- It closes an access opening in the control recess of a dispensing machine and comes off for service.
- Datum: centre of the opening, which is 52 mm wide and 72 mm high in a flat 2 mm steel sheet.
- Two M4 threads in that sheet, on the vertical centreline, 46 mm above and below the datum.
- Neighbours: a touch panel's edge 61 mm above, a switch plate 56 mm to the right, recess walls 65 mm to the left and 63 mm below.
- It must keep fingers out and stand a 50 N push.
- Dry indoor shop; the operator sees it, against white painted sheet.
- 60 a year.

A flat plate does the whole job, so there are no folds. It is laser-cut from 1.5 mm DC01 and powder-coated like the sheet round it.

At 76 × 108 mm it laps the opening by 12 mm at the sides and 18 mm at top and bottom. The longer lap is there for the screws: their centres lie 10 mm from the opening and 8 mm from the cover's own edge. It still leaves 7 mm to the touch panel above and 18 mm to the switch plate.

The two holes are 4.5 mm, so M4 screws find their threads despite small errors in the welded recess. Corners are rounded to 2 mm for the fingers that take it off.

The model, in FreeCAD:

```python
"""Port cover."""

import FreeCAD as App
import Part
from FreeCAD import Vector

CLEAR = {2.5: 2.9, 3: 3.4, 4: 4.5, 5: 5.5, 6: 6.6, 8: 9, 10: 11, 12: 13.5}
SHEET = 1.5
PORT_COVER = (76, 108)
PORT_COVER_SCREWS = 92

width, length = PORT_COVER
cover = Part.makeBox(width, length, SHEET, Vector(-width / 2, -length / 2, 0))
corners = [e for e in cover.Edges if e.BoundBox.ZLength > SHEET / 2]
cover = cover.makeFillet(2, corners)

for y in (PORT_COVER_SCREWS / 2, -PORT_COVER_SCREWS / 2):
    cover = cover.cut(Part.makeCylinder(CLEAR[4] / 2, SHEET, Vector(0, y, 0)))

result = cover
Part.show(result)
```
